On a block gripper, the side pads stand on struts in front of a jaw bar. This part joins a strut to the bar. Datum: the strut's axis.

- Strut: aluminium tube 50 x 50 x 3, square to the bar, permanently joined to this part.
- Bar: aluminium plate 12 thick, free to be drilled or tapped. Its flat face reaches 42 below the axis and 75 to each side at the axis's height.
- Pads with struts must come off the bar from the pad side with a hex key, as linings wear.
- Load per strut: 1.4 kN of thrust along it and 190 N m of bending in the upright plane, at every grip.
- The gripper counts as payload.
- Dusty hall; 1600 a year.

Worn pads have to be exchanged, so the strut ends in a bolted foot. It is a laser-cut 6061 plate, 100 wide, 80 high and 8 thick, welded round the tube. It reaches to within 2 mm of the lower edge of the bar's flat face, because height is what resists the upright bending.

Four 6.6 holes for M6 screws lie at ±38 across and ±28 up. When the foot tips about its edge, the far pair has a lever of 28 + 40 = 68 mm, so each screw takes 190 / (2 × 0.068) = 1.4 kN, little for an M6. The bar is tapped, so nothing has to be held from behind.

Sideways the holes stand outside the tube: a 10 mm screw head clears it by 8 mm, which leaves room for the weld and a short hex key. Corners are rounded to 10, and a 30 hole lies in the middle, inside the tube.

The part in CadQuery (millimetres):

```python
"""Strut foot."""

import cadquery as cq


def grid(xs, ys):
    return [(x, y) for x in xs for y in ys]


STRUT_SCREWS = grid((-38, 38), (-28, 28))

result = (
    cq.Workplane("XY")
    .rect(100, 80)
    .extrude(8)
    .edges("|Z")
    .fillet(10)
    .cut(cq.Workplane("XY").pushPoints(STRUT_SCREWS).circle(6.6 / 2).extrude(8))
    .cut(cq.Workplane("XY").circle(30 / 2).extrude(8))
)
```
